Beside the breaker's right side plate a strip of the cubicle's opening stays open. Close it with one piece.

Zero is where three planes meet: the side plate's outer face (x, outward), the front face of the top shield (y, to the rear) and the top of the roof (z, up). Cover x from 0 to 29 and z from -403 to 139.

- Side plate: it ends at z = 0 and has M5 nuts at y = 18, z = -355, -205 and -25. Its assembly slot, from y = 1 to 33 and z = -106 to -44, opens on the closing spring's crank and must be covered.
- Top shield: it stands above the roof, reaches out to x = 29, and takes an M5 bolt at x = 11, z = 16.
- Front cover: its rear edge ends at y = -3, beside the side plate.
- A bracket covers the shield's face inward of x = -15.

It carries only its own weight and a careless hand, but must be earthed through its fixings. The air brings dust and occasional condensation. Quantity: 1,500 a year.

The strip is 29 mm wide and 542 mm high, and its two supports face different ways: the side plate outward, the shield forward. A Z-section in 2 mm DC01 meets both, and needs only laser cutting and bending.

- The rear flange lies on the side plate and takes three M5 screws. It stops 2 mm below the roof's top, where the plate ends. Its rear edge, at y = 33, is level with that of the slot, so that no finger reaches the crank.
- The web closes the strip. It lies against the shield's front face, where one M5 bolt holds it, and passes 1 mm behind the front cover's edge.
- The outer flange runs 51 mm forward over the full height. Without it, the long outer edge would be a limp strip of sheet.

Above the roof the web also extends inward across the shield, to 1 mm from the bracket. All holes are 5.5 mm, which allows for the tolerance of bent sheet. The part is powder coated against condensation, with the fixing faces masked so that the screws earth it.

The part in build123d (millimetres):

```python
"""Right baffle. The brief's zero lies at (290, 68, 485) here; the axes run the same way."""

import math
from build123d import *

SIDES = (-1, 1)
CLEAR = {3: 3.4, 4: 4.5, 5: 5.5, 6: 6.6, 8: 9, 10: 11, 12: 13.5, 16: 17.5}
EDGE_BREAK = 0.3  # on pieces too large to tumble
FRAME_X = 290
ROOF_Z = 485
SHIELD_T = 2
SHIELD_X = 319
SHIELD_Y = 68
BAFFLE_FRONT, BAFFLE_BACK, BAFFLE_ZS, BAFFLE_IN = 17, 101, (82, 624), 276
BAFFLE_SCREWS = [(86, z) for z in (130, 280, 460)]
BAFFLE_BOLT = (301, 501)


def outline(points):
    """A closed outline through (u, v) or (u, v, corner radius); ("arc", (u, v)) bows the side that it stands in."""
    corners = []
    for k, point in enumerate(points):
        if point[0] == "arc":
            corners[-1][3] = Vector(*point[1])
            continue
        here = Vector(*point[:2])
        if len(point) < 3 or not point[2]:
            corners.append([here, None, here, None])
            continue
        a, b = [(Vector(*p[:2]) - here).normalized() for p in (points[k - 1], points[(k + 1) % len(points)])]
        half = math.acos(a.dot(b)) / 2
        leg = point[2] / math.tan(half)
        corners.append([here + a * leg, here + (a + b).normalized() * point[2] * (1 / math.sin(half) - 1), here + b * leg, None])
    with BuildSketch(mode=Mode.PRIVATE) as sketch:
        with BuildLine():
            for (start, middle, end, bow), following in zip(corners, corners[1:] + corners[:1]):
                if middle is not None:
                    ThreePointArc(start, middle, end)
                if bow is not None:
                    ThreePointArc(end, bow, following[0])
                elif (following[0] - end).length > 1e-6:
                    Line(end, following[0])
        make_face()
    return sketch.sketch


def folded(points, thick, radius=None):
    """The section of a sheet that is folded along this middle line; the inside radius is one thickness unless given."""
    radius, line = radius or thick, [Vector(*p) for p in points]
    ways = [(b - a).normalized() for a, b in zip(line, line[1:])]
    faces = {1: [], -1: []}
    for point, before, after in zip(line, ways[:1] + ways, ways + ways[-1:]):
        mitre = Vector(-before.Y - after.Y, before.X + after.X) / (1 + before.dot(after))
        bend = before.cross(after).Z
        for side in SIDES:
            corner = point + mitre * side * thick / 2
            faces[side].append((corner.X, corner.Y, 0 if abs(bend) < 1e-9 else radius if bend * side > 0 else radius + thick))
    return outline(faces[-1] + faces[1][::-1])


def cut_edges(sheet, thick, holes_over=25):
    """The edges that a hand meets on a folded sheet: its rim and its open holes. They are raw as it comes from the laser."""
    leaves = [face for face in sheet.faces().filter_by(GeomType.PLANE) if 2 * face.area > thick * face.outer_wire().length]
    bends = sheet.faces().filter_by(GeomType.CYLINDER).edges().filter_by(GeomType.LINE)
    return [edge for leaf in leaves for wire in leaf.wires() if wire.length > math.pi * holes_over for edge in wire.edges() if edge not in bends]


def circles(holes):
    """Circles from (centre, diameter)."""
    with BuildSketch(mode=Mode.PRIVATE) as sketch:
        for centre, diameter in holes:
            with Locations(centre):
                Circle(diameter / 2)
    return sketch.sketch


def each(centres, diameter):
    return [(centre, diameter) for centre in centres]


def between(u0, u1, v0, v1, radius=0):
    return outline([(u0, v0, radius), (u1, v0, radius), (u1, v1, radius), (u0, v1, radius)])


def at_x(x):
    """The (y, z) plane at x; it extrudes to the right."""
    return Plane.YZ.offset(x)


def at_y(y):
    """The (x, z) plane at y; it extrudes to the front."""
    return Plane.XZ.offset(-y)


def at_z(z):
    return Plane.XY.offset(z)


raw = False

h = SHIELD_T / 2
angle = [(SHIELD_X - h, BAFFLE_FRONT), (SHIELD_X - h, SHIELD_Y - h), (FRAME_X + 5, SHIELD_Y - h)]
with BuildPart() as baffle:
    extrude(at_z(BAFFLE_ZS[0]) * folded(angle, SHIELD_T), BAFFLE_ZS[1] - BAFFLE_ZS[0])
    extrude(at_y(SHIELD_Y) * between(BAFFLE_IN, FRAME_X + 5, ROOF_Z + 2, BAFFLE_ZS[1]), SHIELD_T)
    extrude(at_z(BAFFLE_ZS[0]) * folded([angle[2], (FRAME_X + h, SHIELD_Y - h), (FRAME_X + h, BAFFLE_BACK)], SHIELD_T), ROOF_Z - 2 - BAFFLE_ZS[0])
    extrude(at_x(FRAME_X) * circles(each(BAFFLE_SCREWS, CLEAR[5])), SHIELD_T, mode=Mode.SUBTRACT)
    extrude(at_y(SHIELD_Y) * circles([(BAFFLE_BOLT, CLEAR[5])]), SHIELD_T, mode=Mode.SUBTRACT)
    if not raw:
        chamfer(cut_edges(baffle, SHIELD_T), EDGE_BREAK)

result = baffle.part
```
